Each of a chair's two back posts ends in an ornament that also closes off its end grain. The post is 40 mm round, cut square to its axis, with a central blind hole 17.5 mm across and 25 mm deep. People grab the ornament to move the chair, so it must bear the whole chair, about 75 N, pulled sideways 40 mm above the post. It lives indoors, is painted with the chair, and must feel smooth in the hand. 1,200 are needed a year.

A hand will pull on this piece, so it needs a sound root as well as a shape. It is turned in one piece from a beech billet, pin included, with the grain along the axis.

The pin is 17.4 mm across, which leaves 0.1 mm for glue, and 24 mm long, so the collar seats before the pin bottoms. Its tip has a 1 mm chamfer. The collar is 44 mm across and 4 mm thick with a rounded rim; it overhangs the post by 2 mm all round and hides the joint.

Above it an open cove leads to a neck of about 22 mm, then to an egg 38 mm across whose tip is 65 mm above the post. With 75 N pulling 40 mm up, near the egg's widest part, the pin's root sees 3.0 Nm, or 5.8 MPa, and the neck under 2 MPa. Both are small for beech.

The model, in OpenSCAD:

```openscad
// Finial.

$fn = 96;

GLUE_PLAY = 0.1;
TIP_CHAMFER = 1;
FINIAL_H = 65;
EGG_D = 38;
EGG_Z = 38.5;
EGG_TIP_R = 14.5;
NECK_D = 21;
NECK_Z = 16.5;
NECK_R = 2;
COVE_R = 25;
COLLAR_D = 44;
COLLAR_H = 4;
PIN_BORE_D = 17.5;
PIN_L = 24;

pin_r = (PIN_BORE_D - GLUE_PLAY) / 2;

// Points of an arc from angle a to angle b, without its first point.
function arc(centre, r, a, b) =
    let (n = ceil(abs(b - a) / 2))
    [for (i = [1 : n])
        let (t = i / n, angle = a * (1 - t) + b * t)
        centre + r * [cos(angle), sin(angle)]];

// Centre of an arc of radius r, to the right of the way from p to q.
function arc_centre(p, q, r) =
    let (d = q - p, l = norm(d))
    (p + q) / 2 + sqrt(r^2 - l^2 / 4) * [d.y, -d.x] / l;

// Where two circles cross, to the left of the way from centre p to centre q.
function crossing(p, p_r, q, q_r) =
    let (
        l = norm(q - p),
        u = (q - p) / l,
        along = (l^2 + p_r^2 - q_r^2) / (2 * l)
    )
    p + along * u + sqrt(p_r^2 - along^2) * [-u.y, u.x];

function direction(p, q) = atan2(q.y - p.y, q.x - p.x);

// Radius and height, from the pin over the collar's rim, cove, neck and egg to the tip.
module finial_profile() {
    neck = [NECK_D / 2, NECK_Z];
    rise = FINIAL_H - EGG_TIP_R - EGG_Z;
    spread = EGG_D / 2 - EGG_TIP_R;
    flank_r = EGG_TIP_R + (rise^2 + spread^2) / (2 * spread);
    flank_angle = asin(rise / (flank_r - EGG_TIP_R));

    // the egg's underside leaves the belly vertically and ends at the neck
    drop = EGG_Z - NECK_Z;
    inset = (EGG_D - NECK_D) / 2;
    under_r = (drop^2 + inset^2) / (2 * inset);
    under_centre = [EGG_D / 2 - under_r, EGG_Z];

    bead_r = COLLAR_H / 2;
    bead_x = COLLAR_D / 2 - bead_r;
    bead_end = [bead_x + bead_r * cos(60), bead_r + bead_r * sin(60)];

    // the neck's fillet touches the cove and the egg's underside
    cove_centre = arc_centre(bead_end, neck, COVE_R);
    neck_centre = crossing(cove_centre, COVE_R - NECK_R, under_centre, under_r + NECK_R);
    cove_angle = direction(cove_centre, neck_centre);
    under_angle = direction(under_centre, neck_centre);

    polygon(concat(
        [
            [0, -PIN_L],
            [pin_r - TIP_CHAMFER, -PIN_L],
            [pin_r, -PIN_L + TIP_CHAMFER],
            [pin_r, 0],
            [bead_x, 0]
        ],
        arc([bead_x, bead_r], bead_r, -90, 60),
        arc(cove_centre, COVE_R, direction(cove_centre, bead_end), cove_angle),
        arc(neck_centre, NECK_R, cove_angle + 360, under_angle + 180),
        arc(under_centre, under_r, under_angle, 0),
        arc([EGG_D / 2 - flank_r, EGG_Z], flank_r, 0, flank_angle),
        arc([0, FINIAL_H - EGG_TIP_R], EGG_TIP_R, flank_angle, 90)
    ));
}

rotate_extrude() finial_profile();
```
